The left wing of a 2030 mm glider ends in a flat joint face, and an upturned tip goes on there. The tip reduces the loss at the wing's end and finishes the span.

Datum is the wing's nose at the joint. The wing's section there has a chord of 151 mm, a thickness of 17 mm and a flat underside, and the wing rises outward at 3.3°. A notch in it starts 28 mm aft of the datum. It is 50 mm long, 16 mm deep into the wing and 8 mm high from the underside. The last 34 mm of chord face a moving aileron, which ends 1.5 mm short of the joint.

The outermost point must lie 77 mm outboard of the joint. Air load is about 2 N at 17 m/s. It must survive knocks on grass. 3,000 left-hand pieces a year.

With only 2 N to carry, the piece can be solid moulded foam without a stiffener. Foam also takes a knock on the grass better than a thin hard shell.

It continues the wing's section for 10 mm, then turns up to 45°. The canted part is 94 mm long on its flat outer face and ends exactly at the span limit. Its chord shrinks from 150 to 58 mm and its thickness to 6 mm. The leading edge sweeps back strongly, so a branch or tuft slides off.

The trailing edge is kept 3.2 mm thick so that the foam fills there and isn't torn in handling.

A tab of 50 × 16 mm, up to 8 mm high, fits the wing's notch. It sets the position while the glue cures and adds bonded area to the butt joint. The end face beside the aileron stays plain, which keeps the 1.5 mm gap even.

The part in CadQuery (millimetres):

```python
"""Winglet left. x runs aft from the aircraft's nose, so the brief's datum, the wing's nose at the joint, lies at x = 318.
y = 0 is the bend, 10 mm outboard of the joint; from there the canted part runs toward -y, with its flat outer face on z = 0."""

import math
import cadquery as cq

WING_Z, DIHEDRAL, HALF_SPAN, WINGLET_ROOT = 157, 3.3, 1015, 950
ROOT_NOSE, ROOT_CHORD, ROOT_THICK = 290, 247, 27
TIP_NOSE, TIP_CHORD, TIP_THICK = 318, 150, 17
WINGLET_NOSE, WINGLET_CHORD, WINGLET_THICK, WINGLET_CANT = 435, 58, 6, 45
EDGE = 3.2  # thickness of all trailing edges
NOSE_RISE, NOSE_RUN = 0.27, 0.09
BACK = [(0.012, 0.46), (0.05, 0.68), (0.1, 0.82), (0.2, 0.97), (0.3, 1), (0.5, 0.9), (0.7, 0.63), (0.85, 0.34), (1, 0)]  # Clark Y
WINGLET_SEAM, WINGLET_TAB = 940, (346, 396, 16, 8)
FAR = 3000
sin, cos, tan = (lambda a, f=f: f(math.radians(a)) for f in (math.sin, math.cos, math.tan))


def block(x0, x1, y0, y1, z0, z1):
    return cq.Workplane("XY").box(x1 - x0, y1 - y0, z1 - z0, centered=False).translate((x0, y0, z0))


def wing_plane():
    return cq.Location((0, 0, WING_Z), (DIHEDRAL, 0, 0))


def wing_stations():
    """Root, tip and winglet top: where the section's nose stands on the underside, its lean, chord, thickness and trailing edge."""
    tip_y, tip_z = WINGLET_ROOT * cos(DIHEDRAL), WING_Z + WINGLET_ROOT * sin(DIHEDRAL)
    mitre = cos((WINGLET_CANT - DIHEDRAL) / 2)
    top_z = tip_z + (HALF_SPAN - tip_y) * tan(WINGLET_CANT)
    return [(cq.Location((ROOT_NOSE, 0, WING_Z)), ROOT_CHORD, ROOT_THICK, EDGE),
            (cq.Location((TIP_NOSE, tip_y, tip_z), ((WINGLET_CANT + DIHEDRAL) / 2, 0, 0)), TIP_CHORD, TIP_THICK / mitre, EDGE / mitre),
            (cq.Location((WINGLET_NOSE, HALF_SPAN, top_z), (WINGLET_CANT, 0, 0)), WINGLET_CHORD, WINGLET_THICK, EDGE)]


def aerofoil(place, length, thick, edge):
    rise = cq.Vector(0, 0, NOSE_RISE * thick)
    back = [cq.Vector(u * length, 0, v * (thick - 0.3 * edge) + u * edge) for u, v in BACK]
    flat, heel = cq.Vector(NOSE_RUN * length, 0, 0), cq.Vector(length, 0, 0)
    turns = [0.0, *(math.sqrt(u) for u, _ in BACK)]
    ways = [cq.Vector(0, 0, 1.6 * thick), (back[-1] - back[-2]) * (1.05 / (turns[-1] - turns[-2]))]
    return cq.Wire.assembleEdges([
        cq.Edge.makeSpline([rise, *back], tangents=ways, parameters=turns, scale=False),
        cq.Edge.makeLine(back[-1], heel),
        cq.Edge.makeLine(heel, flat),
        cq.Edge.makeBezier([flat, flat * 0.4, rise * 0.3, rise]),
    ]).moved(place)


def wing_skin():
    """The right wing with its winglet and aileron, as one body."""
    return cq.Solid.makeLoft([aerofoil(*station) for station in wing_stations()], True)


def winglet_plane():
    """The winglet's flat outer face, from the corner where it leaves the wing."""
    return wing_plane() * cq.Location((0, WINGLET_ROOT, 0), (WINGLET_CANT - DIHEDRAL, 0, 0))


def winglet_zone():
    x0, x1, depth, height = WINGLET_TAB
    zone = block(0, FAR, WINGLET_SEAM, FAR, -50, 200).union(block(x0, x1, WINGLET_SEAM - depth, WINGLET_SEAM + 1, -50, height))
    return zone.val().moved(wing_plane())


def make_winglet_right():
    back = winglet_plane().inverse
    zone = cq.Workplane(obj=winglet_zone().moved(back))
    return cq.Workplane(obj=wing_skin().moved(back)).intersect(zone)


result = make_winglet_right().mirror("XZ")
```
